- Keeps a 1.15 kg battery pack from sliding back onto the switchgear in its tube.
- The tube is 75 mm inside. The stop slides in with the switchgear.
- Three M3 standoffs carry it, on a 32 mm radius, 120° apart, fixed by countersunk M3 × 8 screws.
- The pack presses on it through a foam ring, 54 mm inside and 73 mm outside.
- The pack's two 6.3 mm leads lie coiled on a 20 mm radius and pass through its middle.
- A hard knock of 10 g gives 113 N.
- It sits beside live contacts in dry air. 240 a year.

Beside live contacts the stop should not conduct, and 240 a year is too few for a mould. It is printed in PA12.

The shape is a flat ring that matches the foam: 54 mm inside, which clears the coiled leads, and 74 mm outside, which leaves 0.5 mm to the tube all round. The 6.9 mm countersinks on the 32 mm radius then keep about 1.5 mm of plastic on either side, and no screw head touches the pack.

It is 4 mm thick. Under 113 N each of the three spans carries 38 N over 55 mm. Taken as a straight beam with held ends, it bends with 38 × 55/8 = 261 N mm. On a section of 10 × 4 mm that is about 10 MPa. At the countersinks about half of the section's modulus is left, so they see about 20 MPa, still under half of what PA12 bears.

CAD program (CadQuery, mm):

```python
"""Pack stop. The ring that the pack's rear pad bears on."""

from math import cos, radians, sin
import cadquery as cq

CLEAR = {2: 2.4, 2.5: 2.9, 3: 3.4, 4: 4.5, 5: 5.5, 6: 6.6, 10: 10.2, 24: 24.2}  # clearance holes
PACK_D = 74
PAD_BORE = 54
CARRIER_POST_R = 32
STOP_T = 4
STOP_SINK = 6.9


def polar(r, angle):
    return r * cos(radians(angle)), r * sin(radians(angle))


CARRIER_POSTS = [polar(CARRIER_POST_R, 90 + 120 * k) for k in range(3)]

ring = (
    cq.Workplane("XY")
    .circle(PACK_D / 2)
    .circle(PAD_BORE / 2)
    .extrude(STOP_T)
    .faces(">Z")
    .workplane(origin=(0, 0, STOP_T))
    .pushPoints(CARRIER_POSTS)
    .cskHole(CLEAR[3], STOP_SINK, 90)
)

result = ring
```
